This housing surrounds the suction impeller of a window cleaning robot, carries its motor and leads the wet exhaust out past the electronics; 50,000 are needed a year. From the fan axis and the top of the floor plate, the impeller sweeps 66 mm diameter up to height 13.5, its balancing rim, 62.4 mm across, reaches 15 and its 10 mm hub 16; the motor's face is at 19, with a 10 x 2 mm pilot, three M3 holes on a 22 mm circle and three 5 mm cooling ports between them on 25 mm. The floor has screw holes at (±40, ±23) and two centring ribs, 78.7 mm across outside and 1.5 mm high, on the ±x sides, where neighbours leave 43 mm of radius. On the ±y sides the cover has arc openings 58 mm wide, from radius 45.3 to 53.5, with their top at height 33; a foam strip at radius 44 needs a seat at 29.6. Screw wells stand at (0, ±58) up to height 20; they are 9 mm across at height 6 and taper upward. Two flat leads, 1.2 mm thick, cross above at y = -22 and 20.5, and the battery's three wires beside the second, between y = 23.5 and 27.3.

Room, outlets, shafts and motor seat in one piece leave few joints for wet air to leak through. ABS is enough, since the motor is cooled, and the two mould halves meet at the outlets, so no slide is needed.

The room is 79 mm across at its foot, 6.5 mm clear round the impeller, and fits over the floor's ribs with 0.15 mm of play. Its 2 mm roof ends at height 19, as the motor needs. Three holes beside the motor's screws let the impeller draw dry air down through the motor.

On each ±y side the air turns up a closed shaft, 57.2 mm wide, with a rounded bend at the bottom. The outer wall and cheeks run up to 33, level with the cover and 0.4 mm clear of its opening. The inner wall stops at 29.6 and seals on the foam. Fully round outer walls would pass the screw wells with only 0.12 mm at height 6, while the play on the floor's ribs lets the housing shift 0.2 mm along y, so they could foul. Each outer wall therefore has a flat 0.3 mm deep down the middle of its outside, over its full height so that it leaves the mould freely: that leaves 0.4 mm at the wells, and at the top 1.1 mm of wall and 0.7 mm to the cover's opening. Pairs of ribs on the roof, 1.3 mm apart, hold the two leads on edge without gripping them, and a fin keeps the battery's wires in their lane.

CAD program (build123d, mm):

```python
"""Fan housing. The z axis is the fan's; the top of the floor plate, from which the brief counts heights, is at z = 33 (LID_TOP)."""

import math
from build123d import *

WALL, DRAFT, RIB_DRAFT = 2, 1, 0.6
SHUT_OFF = 3                    # lean of edges at which the mould's halves meet
ROOT_R = 0.5                    # fillet round the room's ceiling and at the foot of the vents' inner walls
RIM_LEAD = 0.6                  # chamfer inside the room's foot: it finds the floor's centring ribs and clears their fillets
LID_Z = 31                      # underside of the floor plate
LID_TOP = LID_Z + WALL
DECK_Z = 66
COVER_R = 70
BOSS_R = 45
ARC_R, ARC_HALF = 53.5, 29      # exhaust openings
CLEAR_D = 3
GASKET_FITTED = 1.4
MOTOR_PILOT_D = 10
EAR_R = 3.5
FAN_R = 41.5
FAN_ROOF_Z = 50
FAN_NOTCH = 26.4
FAN_TOP = FAN_ROOF_Z + WALL
FAN_SCREWS = [(sx * 40, sy * 23) for sx in (1, -1) for sy in (1, -1)]
FAN_MOTOR_PCD = 22
COOLING_D, COOLING_R = 5, 12.5                                              # air ways through the fan motor and its seat
VENT_WALL, VENT_PLAY, VENT_BEND, VENT_LEAD = 1.4, 0.4, 6, 0.5               # the housing's two exhaust vents
VENT_FLAT = 0.3                 # depth of the flat down each vent's outer wall, which clears a screw well
VENT_R = BOSS_R - 1
VENT_SEAT_Z = DECK_Z - WALL - GASKET_FITTED
LEAD_CLIP_X, SUPPLY_LANE, PANEL_LANE = 14, -22, 20.5                        # slots that hold the cover's two flat leads
UP = (Align.CENTER, Align.CENTER, Align.MIN)


def lean(height, angle=DRAFT):
    """How far a drafted face moves in over that height."""
    return abs(height) * math.tan(math.radians(angle))


def rounds(points, root, tip, d, draft=0.0, mode=Mode.ADD):
    """Posts or holes along z, d across at height tip and wider by the draft toward height root."""
    wide, high = d / 2 + lean(tip - root, draft), abs(tip - root)
    with Locations([(x, y, min(root, tip)) for x, y in points]):
        if not draft:
            Cylinder(d / 2, high, align=UP, mode=mode)
        else:
            Cone(*((wide, d / 2) if tip > root else (d / 2, wide)), high, align=UP, mode=mode)


def holes(points, root, tip, d, draft=0.0):
    rounds(points, root, tip, d, draft, Mode.SUBTRACT)


def feet(part, z, way=1):
    """The edges at which walls, ribs and bosses rise from the level z: upward, or downward if way is -1."""
    floors = [f for f in part.faces().filter_by(Plane.XY) if abs(f.center().Z - z) < 1e-3 and f.normal_at().Z * way > 0]
    edges = {e for floor in floors for e in floor.edges()}
    return [e for wall in part.faces() if (wall.center().Z - z) * way > 0.4 for e in wall.edges() if e in edges]


def section(corners, plane=Plane.XZ):
    """A face through corners (u, v), or (u, v, radius) where one is rounded."""
    with BuildSketch() as outline:
        Polygon(*[c[:2] for c in corners], align=None)
        for u, v, radius in (c for c in corners if len(c) == 3 and c[2] > 0):
            fillet(outline.vertices().sort_by_distance((u, v, 0))[0], radius)
    face = outline.face()
    return plane * (face if face.normal_at().Z > 0 else -face)


def rib(start, end, root, tip, thick, draft=RIB_DRAFT):
    """A straight drafted rib, thick at its root."""
    with BuildSketch(Plane.XY.offset(root)) as plan:
        way = Vector(*end) - Vector(*start)
        with Locations((Vector(*start) + Vector(*end)) / 2):
            Rectangle(way.length, thick, rotation=math.degrees(math.atan2(way.Y, way.X)))
    face = plan.sketch.face() if tip > root else -plan.sketch.face()
    return Solid.extrude_taper(face, (0, 0, tip - root), draft)


def band(half, z0, z1, slope=0.0):
    """All that lies between x = -half and half, from z0 to z1; it widens upward by the slope."""
    top = half + (z1 - z0) * math.tan(math.radians(slope))
    face = section([(-half, z0), (half, z0), (top, z1), (-top, z1)], Plane.XZ.offset(-COVER_R))
    return Solid.extrude(face, (0, -2 * COVER_R, 0))


VENT_IN_R = VENT_R + VENT_WALL / 2 + 0.1 + lean(VENT_SEAT_Z - FAN_ROOF_Z, RIB_DRAFT)        # where the roof ends over each outlet


def fan_notches():
    """The two outlets that lead from the impeller's room into the vents."""
    with BuildPart() as notches:
        rounds([(0, 0)], LID_TOP, FAN_ROOF_Z, 2 * VENT_IN_R, SHUT_OFF)
        add(band(FAN_NOTCH, LID_TOP, FAN_ROOF_Z, -DRAFT), mode=Mode.INTERSECT)
    return notches.part


def vent_ring():
    """The vents' outer profile, turned all round."""
    outer, inner, step = ARC_R - VENT_PLAY, VENT_R - VENT_WALL / 2 - 0.1, BOSS_R + 0.4 + VENT_PLAY
    with BuildPart() as turned:
        revolve(section([(FAN_R - 1, LID_TOP), (outer + lean(DECK_Z - LID_TOP, RIB_DRAFT), LID_TOP, VENT_BEND), (outer, DECK_Z - VENT_LEAD), (outer - VENT_LEAD, DECK_Z),
                         (step, DECK_Z), (step - 0.1, VENT_SEAT_Z), (inner, VENT_SEAT_Z), (inner - lean(VENT_SEAT_Z - FAN_TOP, RIB_DRAFT), FAN_TOP, ROOT_R), (FAN_R - 1, FAN_TOP)]), Axis.Z)
    return turned.part


def vent_bodies():
    """The two vents, filled: closed shafts that turn the wet air up and out through the cover's arcs."""
    half, flat = ARC_HALF - VENT_PLAY, ARC_R - VENT_PLAY - VENT_FLAT
    flats = [(flat + lean(DECK_Z - LID_TOP, RIB_DRAFT), LID_TOP), (flat, DECK_Z)]
    cheeks = [(half + lean(DECK_Z - LID_TOP, RIB_DRAFT), LID_TOP), (half, DECK_Z - VENT_LEAD), (half - VENT_LEAD, DECK_Z)]
    with BuildPart() as bodies:
        add(vent_ring())
        # Flats that clear the screw wells, then the cheeks
        extrude(section([*flats, *[(-y, z) for y, z in reversed(flats)]], Plane.YZ), COVER_R, both=True, mode=Mode.INTERSECT)
        extrude(section([*cheeks, *[(-x, z) for x, z in reversed(cheeks)]]), COVER_R, both=True, mode=Mode.INTERSECT)
    return bodies.part


def vent_rooms():
    outer, low = ARC_R - VENT_PLAY - VENT_WALL, LID_TOP + VENT_WALL + 0.3
    down = lean(DECK_Z - low, RIB_DRAFT)
    with BuildPart() as rooms:
        revolve(section([(VENT_IN_R + lean(FAN_ROOF_Z - low, SHUT_OFF), low), (outer - down, low, VENT_BEND - WALL), (outer, DECK_Z),
                         (VENT_IN_R - lean(DECK_Z - FAN_ROOF_Z, RIB_DRAFT), DECK_Z), (VENT_IN_R, FAN_ROOF_Z)]), Axis.Z)
        add(band(ARC_HALF - VENT_PLAY - VENT_WALL - down, low, DECK_Z, RIB_DRAFT), mode=Mode.INTERSECT)
    return rooms.part


def fan_room():
    with BuildPart() as room:
        with BuildSketch(Plane.XY.offset(LID_TOP)):
            Circle(FAN_R - WALL)
        extrude(amount=FAN_ROOF_Z - LID_TOP, taper=DRAFT)
        rounds([(0, 0)], LID_TOP, LID_TOP + 1, 2 * (FAN_R - WALL + RIM_LEAD - 1), 45)
    return room.part


with BuildPart() as housing:
    with BuildSketch(Plane.XY.offset(LID_TOP)):
        Circle(FAN_R)
    extrude(amount=FAN_TOP - LID_TOP, taper=DRAFT)
    add(vent_bodies())
    with BuildSketch(Plane.XY.offset(LID_TOP)):
        for x, y in FAN_SCREWS:
            with Locations((x * 0.9, y * 0.9)):
                SlotCenterToCenter(math.hypot(x, y) * 0.2, 2 * EAR_R, rotation=math.degrees(math.atan2(y, x)))
    extrude(amount=WALL)
    add(fan_room(), mode=Mode.SUBTRACT)
    add(fan_notches(), mode=Mode.SUBTRACT)
    fillet([e for e in feet(housing.part, FAN_ROOF_Z, -1) if abs(e.center().X) > FAN_NOTCH + 1], ROOT_R)
    add(vent_rooms(), mode=Mode.SUBTRACT)
    # Slots that hold the two flat leads on edge, and a fin beside the battery's
    for x in (LEAD_CLIP_X, -LEAD_CLIP_X):
        for y in (lane + side * 1.35 for lane in (SUPPLY_LANE, PANEL_LANE) for side in (1, -1)):
            add(rib((x - 3, y), (x + 3, y), FAN_TOP - 0.2, FAN_TOP + 6, 1.4))
    add(rib((-5, PANEL_LANE + 8.5), (5, PANEL_LANE + 8.5), FAN_TOP - 0.2, FAN_TOP + 6, 1.4))
    holes(FAN_SCREWS, LID_TOP + WALL, LID_TOP, CLEAR_D)
    # Motor pilot and screw holes; through the cooling holes the impeller's back draws dry air through the motor
    with BuildSketch(Plane.XY.offset(FAN_ROOF_Z)):
        Circle(MOTOR_PILOT_D / 2 + 0.06)
        with PolarLocations(FAN_MOTOR_PCD / 2, 3):
            Circle(1.7)
        with PolarLocations(COOLING_R, 3, 60):
            Circle(COOLING_D / 2)
    extrude(amount=WALL, mode=Mode.SUBTRACT)

result = housing.part
```
